This link joins the shoulder and elbow of a robot arm, whose axes are parallel and 580 mm apart. Both reducers' output faces lie in one plane, on the same side of the link. The shoulder's is 140 mm across with twelve M10 on 106 mm; the elbow's is 110 mm with twelve M8 on 84 mm. Each has a 6 mm dowel on the line between the axes, 64 mm and 49 mm from its own axis, and that distance varies by up to 0.09 mm. Both output faces have an open 24 mm bore, and the link must keep the reducers' grease in. The shoulder drive peaks at 1,600 N·m. Stop pins strike the link 118 mm from the shoulder axis with 26 kN and 102 mm from the elbow axis with 15 kN. A 35 mm cable conduit and a 10 mm air hose must run along it, protected from knocks. About 300 are needed a year.

The link needs stiffness between two flat seats and a sheltered way for cables. It is a cored sand casting in ductile iron, which also takes the stops' blows. Most walls are about 6 mm. A closed cell lies toward the reducers, and behind it an open duct for conduit and hose, with threads for a sheet shield. Three windows between them let the core be held and cleaned out.

Both seats lie in one plane and are cut in one set-up, so the axes stay parallel. A 3 mm deep recess centres each hub on its reducer. A round dowel hole would locate it a second time and fight the recess, so each dowel has a slot, 8 by 6.04 mm, that points at the axis: 1 mm of freedom each way along the radius, 0.04 mm across it.

The shoulder's stop lug is 28 mm wide and backed by a 14 mm web through the cell. Two more lugs limit the elbow.

The part in build123d (millimetres):

```python
"""Lower arm.

The shoulder's axis (J2) is the x axis, the elbow's (J3) runs parallel to it at z = 580, and the reducers' output faces lie at x = -117.
"""

import functools
import math
from collections import namedtuple
from build123d import *

LOWER_ARM = 580
PITCH = {3: 0.5, 4: 0.7, 5: 0.8, 6: 1, 8: 1.25, 10: 1.5, 12: 1.75, 14: 2, 16: 2}
CLEAR = {3: 3.4, 4: 4.5, 5: 5.5, 6: 6.6, 8: 9, 10: 11, 12: 13.5, 16: 18}
COUNTERBORE = {4: 8, 5: 9.5, 6: 11, 8: 15, 10: 18, 16: 34}
LEAD_IN = 0.8  # chamfer at the mouth of every seat
FIT = 0.04  # the dowel's play across its slot
Holes = namedtuple("Holes", "places d depth kind through sunk pitch point", defaults=("plain", True, None, None, 140))
Seat = namedtuple("Seat", "plane steps")
Groove = namedtuple("Groove", "plane d depth width", defaults=(1.6, 2.5))


def up(z, x=0, y=0):
    return Plane((x, y, z), (1, 0, 0), (0, 0, 1))


def right(x, y=0, z=0):
    return Plane((x, y, z), (0, 1, 0), (1, 0, 0))


def left(x, y=0, z=0):
    return Plane((x, y, z), (0, 1, 0), (-1, 0, 0))


def front(y, x=0, z=0):
    return Plane((x, y, z), (1, 0, 0), (0, -1, 0))


def polar(r, angle):
    return r * math.cos(math.radians(angle)), r * math.sin(math.radians(angle))


def spots(plane, *points):
    return [Plane(plane.from_local_coords(p), plane.x_dir, plane.z_dir) for p in points]


def bolt_circle(plane, d, count, start=None):
    start = 180 / count if start is None else start
    return spots(plane, *(polar(d / 2, start + 360 * k / count) for k in range(count)))


def tapped(places, d, depth, through=False, pitch=None):
    return Holes(places, d, depth, "tap", through, None, pitch or PITCH[d])


def clearance(places, d, depth, sunk=0):
    return Holes(places, CLEAR[d], depth, sunk=(COUNTERBORE[d], sunk) if sunk else None)


def drill_depth(holes):
    """How deep the full diameter of the drill goes under a blind thread or dowel seat."""
    return holes.depth + (3 * holes.pitch if holes.kind == "tap" else 1.5)


def core_size(holes):
    return {"tap": round((holes.d - (holes.pitch or 0)) * 10 + 0.01) / 10, "ream": holes.d - 0.2, "plain": holes.d}[holes.kind]


def outline(points):
    """A flat face through (x, y, corner radius) points."""
    with BuildSketch() as sketch:
        Polygon(*(p[:2] for p in points), align=None)
        for x, y, *radius in points:
            if radius and radius[0]:
                fillet(sketch.vertices().sort_by_distance((x, y, 0))[0], radius[0])
    face = sketch.face()
    return face if face.normal_at().Z > 0 else -face


def oblong(x0, x1, y0, y1, r=0):
    return outline([(x0, y0, r), (x1, y0, r), (x1, y1, r), (x0, y1, r)])


def prism(face, plane, length):
    with BuildPart() as part:
        extrude(plane * face, length, dir=plane.z_dir)
    return part.part


def lofted(faces, ruled=False):
    with BuildPart() as part:
        loft(faces, ruled=ruled)
    return part.part


def spun(points, plane=Plane.XY):
    """A body of revolution about the plane's z, through (radius, height, corner radius) points."""
    with BuildPart() as part:
        revolve(Plane(plane.origin, plane.x_dir, -plane.y_dir) * outline(points), Axis(plane.origin, plane.z_dir))
    return part.part


def sleeve(bore, d, z0, z1, plane=Plane.XY):
    return spun([(bore / 2, z0), (d / 2, z0), (d / 2, z1), (bore / 2, z1)], plane)


def cut(*solids):
    add(list(solids), mode=Mode.SUBTRACT)


def drill(*patterns):
    """Sinks patterns of holes into the part that is being built."""
    for holes in patterns:
        r, core = holes.d / 2, core_size(holes) / 2
        mouth = [(0, 0), (holes.sunk[0] / 2, 0), (holes.sunk[0] / 2, -holes.sunk[1]), (r, -holes.sunk[1])] if holes.sunk else [(0, 0), (r, 0)]
        deep = drill_depth(holes)
        end = [(0, -holes.depth)] if holes.through else [(core, -holes.depth), (core, -deep), (0, -deep - core / math.tan(math.radians(holes.point / 2)))]
        tool = spun([*mouth, (r, -holes.depth), *end])
        cut(*(place * tool for place in holes.places))


def bore(*seats):
    """Sinks stepped bores, each step with its lead-in."""
    for plane, steps in seats:
        points, top = [(0, 0)], 0
        for d, depth in steps:
            points += [(d / 2 + LEAD_IN, -top), (d / 2, -top - LEAD_IN), (d / 2, -depth)]
            top = depth
        cut(spun([*points, (0, -top)], plane))


def groove(*grooves):
    cut(*(sleeve(d - width, d + width, -depth, 0, plane) for plane, d, depth, width in grooves))


def mark_plane(centre, axis, outward, r):
    return Plane(Vector(centre) + Vector(outward) * (r - 2), axis, outward)


def flat_on(plane, reach=8):
    """Levels a place on a round face for a zero mark."""
    cut(prism(oblong(-reach, reach, -20, 20), plane, 4))


Cycloid = namedtuple("Cycloid", "d flange spigot nose tail carrier hollow case_circle case_count case_screw out_circle out_count out_screw")
J2_REDUCER = Cycloid(189, 24, 160, 26, 18, 140, 24, 175, 16, 8, 106, 12, 10)
J3_REDUCER = Cycloid(159, 16, 133, 7, 36, 110, 24, 146, 16, 6, 84, 12, 8)
CARRIER_PROUD, CARRIER_PILOT = 6, 3
LARGE_RING, SMALL_RING = 87, 67  # O-rings 85 x 2 and 65 x 2, which keep the grease in
Stop = namedtuple("Stop", "seat neck out lever")  # a pin's length in the neighbouring casting that holds it; its neck's diameter and length; how far out from that casting it is struck
STOPS = {"J1": Stop(36, 20, 33, 22), "J2": Stop(36, 20, 33, 22), "J3": Stop(44, 16, 32, 20)}


def carrier_face(size):
    return size.flange + size.nose + CARRIER_PROUD


J2_SEAT_X = -61
J2_STOP_R = 118
ARM_X = J2_SEAT_X - carrier_face(J2_REDUCER) + CARRIER_PILOT  # the inner faces of both hubs
J3_SEAT_X = ARM_X - CARRIER_PILOT + carrier_face(J3_REDUCER)
HUB2_R, HUB2_X, HUB3_R, HUB3_X, HUB_DISH = 76, -170, 70, -158, 10
SHIELD_Z0 = 128
SHIELD_Z1 = 516
SHIELD_X0 = -237
SHIELD_X1 = -214
ARM_ROWS = [(0, -122, -176, 75, 60), (70, -126, -182, 67, 56), (150, -134, -185, 60, 52), (330, -132, -177, 53, 45), (470, -129, -170, 55, 39),
            (525, -123, -167, 62, 37), (580, -120, -164, 69, 36)]  # z, inner x, crease x, half width, half width at the shield
ARM_WALL = 6


def shield_x(z):
    return SHIELD_X0 + (SHIELD_X1 - SHIELD_X0) * (z - SHIELD_Z0) / (SHIELD_Z1 - SHIELD_Z0)


SHIELD_PLANE = Plane((SHIELD_X0, 0, SHIELD_Z0), (SHIELD_X1 - SHIELD_X0, 0, SHIELD_Z1 - SHIELD_Z0), (SHIELD_Z0 - SHIELD_Z1, 0, SHIELD_X1 - SHIELD_X0))
SHIELD_L = math.hypot(SHIELD_Z1 - SHIELD_Z0, SHIELD_X1 - SHIELD_X0)
SHIELD_SCREWS = [(13, 0), (SHIELD_L - 13, 0)]
SHIELD_TAPS = tapped(spots(SHIELD_PLANE, *SHIELD_SCREWS), 5, 8, through=True)
HUB2_SEAT = Seat(right(ARM_X), [(J2_REDUCER.carrier, CARRIER_PILOT)])
HUB3_SEAT = Seat(right(ARM_X, 0, LOWER_ARM), [(J3_REDUCER.carrier, CARRIER_PILOT)])
HUB2_HOLES = clearance(bolt_circle(left(HUB2_X + HUB_DISH), J2_REDUCER.out_circle, J2_REDUCER.out_count), 10, ARM_X - HUB2_X - HUB_DISH, sunk=9)
HUB3_HOLES = clearance(bolt_circle(left(HUB3_X + HUB_DISH, 0, LOWER_ARM), J3_REDUCER.out_circle, J3_REDUCER.out_count), 8, ARM_X - HUB3_X - HUB_DISH, sunk=7)
HUB2_GROOVE, HUB3_GROOVE = Groove(HUB2_SEAT.plane.offset(-CARRIER_PILOT), LARGE_RING), Groove(HUB3_SEAT.plane.offset(-CARRIER_PILOT), SMALL_RING)
HUB2_POCKET, HUB3_POCKET, J2_DOWEL_R, J3_DOWEL_R, HUB_DOWEL = 38, 29, 64, 49, 6
DOWEL_SLOT_L, DOWEL_SLOT_W, DOWEL_SLOT_DEPTH = 8, HUB_DOWEL + FIT, 9
DOWEL_SLOTS = [Plane((ARM_X - CARRIER_PILOT - DOWEL_SLOT_DEPTH, 0, z), (0, 0, 1), (1, 0, 0)) for z in (J2_DOWEL_R, LOWER_ARM - J3_DOWEL_R)]  # their floors
HUB_GREASE = tapped([left(HUB2_X + HUB_DISH), left(HUB3_X + HUB_DISH, 0, LOWER_ARM)], 10, 9, through=True, pitch=1)
EYE_TAP = tapped([right(-121, -14, 376)], 8, 18, through=True)
J2_MARK_ANGLE, J3_MARK_ANGLE = -2, 10  # each pair of marks meets with its joint at zero
ARM_MARKS = [mark_plane((-123, 0, z), (1, 0, 0), (0, *polar(-1, angle)), r) for z, angle, r in ((0, J2_MARK_ANGLE, HUB2_R), (LOWER_ARM, J3_MARK_ANGLE, HUB3_R))]
J2_LUG_T, J3_LUG_T, J3_LUG_ANGLE = 28, 26, -6
J2_LUG_X, J3_LUG_X = J2_SEAT_X - STOPS["J2"].lever, J3_SEAT_X - STOPS["J3"].lever
ARM_WINDOWS = (190, 310, 430)  # core windows behind the shield
DUCT_PAD_X, DUCT_PADS, DUCT_SCREW_Y = -175, (250, 370), 26  # pads between the windows, for the conduit's clips
DUCT_TAPS = tapped([left(DUCT_PAD_X, -DUCT_SCREW_Y, z) for z in DUCT_PADS], 5, 10)


@functools.cache
def arm_body(stock=0):
    sections = [up(z) * outline([(xi, -w + 2, 10), (xi + 1.5, 0, 400), (xi, w - 2, 10), (xc, w, 20), (shield_x(z), ws), (shield_x(z), -ws), (xc, -w, 20)])
                for z, xi, xc, w, ws in ARM_ROWS]
    with BuildPart() as part:
        add(lofted(sections))
        # the flanks run out into the hubs
        cut(prism(outline([(-260, -10), (HUB2_X + 1, -10), (HUB2_X + 1, 30, 60), (-190, 92, 60), (SHIELD_X0, SHIELD_Z0), (-260, SHIELD_Z0)]), front(100), 200))
        cut(prism(outline([(-260, SHIELD_Z1), (SHIELD_X1, SHIELD_Z1), (HUB3_X + 1, 548, 25), (HUB3_X + 1, 600), (-260, 600)]), front(100), 200))
        for z, r, x in ((0, HUB2_R, HUB2_X), (LOWER_ARM, HUB3_R, HUB3_X)):
            add(spun([(0, x), (r, x, 4), (r, ARM_X + stock), (0, ARM_X + stock)], right(0, 0, z)))
        # stop lugs: one for J2, two for J3
        add(prism(outline([(-140, J2_STOP_R - 12), (J2_LUG_X, J2_STOP_R - 12, 4), (J2_LUG_X, 172, 6), (-140, 182)]), front(J2_LUG_T / 2), J2_LUG_T))
        add(prism(outline([(-136, 440), (J3_LUG_X, 444, 4), (J3_LUG_X, 488, 4), (-136, 488)]), front(-26), 22))
        add(prism(outline([(-152, 63), (-115, 63), (-115, 83, 3), (J3_LUG_X, 83, 2), (J3_LUG_X, 108, 5), (-130, 108, 10)]),
                  Plane((0, 0, LOWER_ARM), (1, 0, 0), (0, *polar(-1, J3_LUG_ANGLE))).offset(-J3_LUG_T / 2), J3_LUG_T))
        add(spun([(0, 0), (11, 0), (14, -14), (0, -14)], EYE_TAP.places[0]))
        for plane in ARM_MARKS:
            flat_on(plane)
    return part.part


@functools.cache
def arm_rooms():
    """The duct for the conduit, the cell behind it with its windows, and the hubs' dishes."""
    def floor(z):
        return HUB2_X + (HUB3_X - HUB2_X) * z / LOWER_ARM
    with BuildPart() as part:
        add(lofted([up(z) * outline([(floor(z) - 2, -w + ARM_WALL + 1, 4), (floor(z) - 2, w - ARM_WALL - 1, 4), (shield_x(z) + 8, ws - ARM_WALL + 1, 4),
                                     (shield_x(z) + 8, -ws + ARM_WALL - 1, 4)]) for z, xi, xc, w, ws in ARM_ROWS]))
        add(prism(outline([(26, -42, 8), (SHIELD_L - 26, -29, 8), (SHIELD_L - 26, 29, 8), (26, 42, 8)]), SHIELD_PLANE.offset(-14), 40))
        add(lofted([up(z) * oblong(floor(z) + 4, xi - ARM_WALL, -w + ARM_WALL + 2, w - ARM_WALL - 2, 5)
                    for z, xi, w in ((84, -128, 65), (150, -134, 60), (330, -133, 53), (470, -130, 54), (502, -127, 57))]))
        cut(prism(oblong(floor(0) + 2, ARM_X, 70, 150), front(7), 14))  # a web carries the J2 stop lug through the cell
        cut(*(prism(oblong(-DUCT_SCREW_Y - 9, 8, -9, 9, 6), right(DUCT_PAD_X, 0, z), floor(z) - DUCT_PAD_X) for z in DUCT_PADS))
        for z in ARM_WINDOWS:
            add(prism(oblong(-24, 24, -36, 36, 20), left(floor(z) + 8, 0, z), 16))
        for z, r, x in ((0, HUB2_R, HUB2_X), (LOWER_ARM, HUB3_R, HUB3_X)):
            add(spun([(0, x - 26), (r - 8, x - 26), (r - 8, x), (r - 11, x + HUB_DISH, 3), (0, x + HUB_DISH)], right(0, 0, z)))
    pockets = [spun([(0, x), (r - 2, x, 8), (r, ARM_X + 30), (0, ARM_X + 30)], right(0, 0, z))
               for z, r, x in ((0, HUB2_POCKET, HUB2_X + HUB_DISH + 9), (LOWER_ARM, HUB3_POCKET, HUB3_X + HUB_DISH + 9))]
    return part.part, *pockets


with BuildPart() as part:
    add(arm_body())
    cut(*arm_rooms())
    bore(HUB2_SEAT, HUB3_SEAT)
    groove(HUB2_GROOVE, HUB3_GROOVE)
    with BuildSketch(*DOWEL_SLOTS):
        SlotOverall(DOWEL_SLOT_L, DOWEL_SLOT_W)
    extrude(amount=DOWEL_SLOT_DEPTH, mode=Mode.SUBTRACT)
    drill(HUB2_HOLES, HUB3_HOLES, HUB_GREASE, SHIELD_TAPS, DUCT_TAPS, EYE_TAP)

result = part.part
```
